Please design the floor of a small classroom robot car, 3,000 a year. Datum: mid-axle, x across, y to the tail.

- Side plates: inner faces at x = ±26.3, 3 mm thick, drawn together by other pieces. Each has slots 10.3 long and 3.3 high at y = 3.5 and 41.
- Ball castor, underneath: two 2 mm screws from above at x = ±9.5, y = 40.5.
- Circuit board: its foot, 6.2 wide and 1.6 thick, leans 15° to the tail and crosses your mid-thickness at y = 0.2.
- Two servo plugs, 7.8 x 2.5 mm in section, are drawn up from below between y = 13 and 32.
- Pen: 8 to 10 mm thick, 20 g, upright behind the car. A rubber band pulls it forward, and your piece must locate it sideways.

Stay between y = -11 and 70. Children assemble it by hand.

The side slots call for 3 mm sheet, and a flat outline with holes is quick to laser-cut, so this is acrylic.

Four plain tabs, 10 mm long, end flush with the outer faces of the sides. They need no catch, because the side plates shut them in. Their corners are cut back 0.4 mm to find the slots.

The leaning foot takes 1.6/cos 15° + 3 x tan 15° = 2.5 mm of length, so its slot is 3 mm long and 7.4 wide. An 18.4 mm round hole passes the plugs one after the other, with room for the leads. The castor's screws get 2.2 mm holes.

At the tail, two 6 mm prongs splay 14° each. An 8 mm pen wedges near their middle and a 10 mm pen near their tips, so neither can move sideways. A pen that is pushed in pries the crotch open, so it has 2.5 mm radii: acrylic cracks from sharp inner corners.

CAD program (CadQuery, mm):

```python
"""Base plate."""

import math

import cadquery as cq

SHEET = 3
INSIDE = 26.3  # middle to a side plate's inner face
BASE_FRONT, BASE_REAR = -7.5, 51
BASE_CORNER = 1.5
TAB_L, TAB_YS = 10, (3.5, 41)
TAB_LEAD = 0.4  # lead-in
EAR_SLOT_Y, EAR_SLOT = 0.2, (7.4, 3)
LEAD_HOLE_Y, LEAD_HOLE = 22.7, 18.4
PRONG_W, PRONG_SPLAY, PRONG_L = 6, 14, 16
PRONG_TIP = (8.3, 61.5)  # centre of the round end
CROTCH_R = 2.5
SCREW_HOLE = 2.2  # for the 2 mm tapping screws
CASTOR_Y = 40.5
CASTOR_EAR_X = 9.5


def polar(radius, degrees):
    a = math.radians(degrees)
    return cq.Vector(radius * math.cos(a), radius * math.sin(a))


tab_x, rear_corner = INSIDE + SHEET, TAB_YS[1] + TAB_L / 2
plate = (
    cq.Workplane("XY")
    .moveTo(-INSIDE, rear_corner)
    .lineTo(-INSIDE, BASE_FRONT)
    .lineTo(INSIDE, BASE_FRONT)
    .lineTo(INSIDE, rear_corner)
    .threePointArc((0, BASE_REAR), (-INSIDE, rear_corner))
    .close()
    .extrude(SHEET)
    .edges("|Z")
    .edges("<Y")
    .fillet(BASE_CORNER)
)

for y in TAB_YS:
    tab = (
        cq.Workplane("XY")
        .center(0, y)
        .rect(2 * tab_x, TAB_L)
        .extrude(SHEET)
        .edges("|Z")
        .chamfer(TAB_LEAD)
    )
    plate = plate.union(tab)

for side in (1, -1):  # the pen's fork
    angle = 90 - side * PRONG_SPLAY
    middle = cq.Vector(side * PRONG_TIP[0], PRONG_TIP[1]) - polar(PRONG_L / 2, angle)
    prong = (
        cq.Workplane("XY")
        .center(middle.x, middle.y)
        .slot2D(PRONG_L + PRONG_W, PRONG_W, angle)
        .extrude(SHEET)
    )
    plate = plate.union(prong)

crotch = cq.selectors.BoxSelector(
    (-PRONG_W / 2 - 1, BASE_REAR - 1, 0), (PRONG_W / 2 + 1, BASE_REAR + 1, SHEET)
)
plate = plate.edges("|Z").edges(crotch).fillet(CROTCH_R)

openings = (
    cq.Workplane("XY")
    .moveTo(0, EAR_SLOT_Y)
    .rect(*EAR_SLOT)
    .moveTo(0, LEAD_HOLE_Y)
    .circle(LEAD_HOLE / 2)
    .pushPoints([(CASTOR_EAR_X, CASTOR_Y), (-CASTOR_EAR_X, CASTOR_Y)])
    .circle(SCREW_HOLE / 2)
    .extrude(SHEET)
)

result = plate.cut(openings)
```
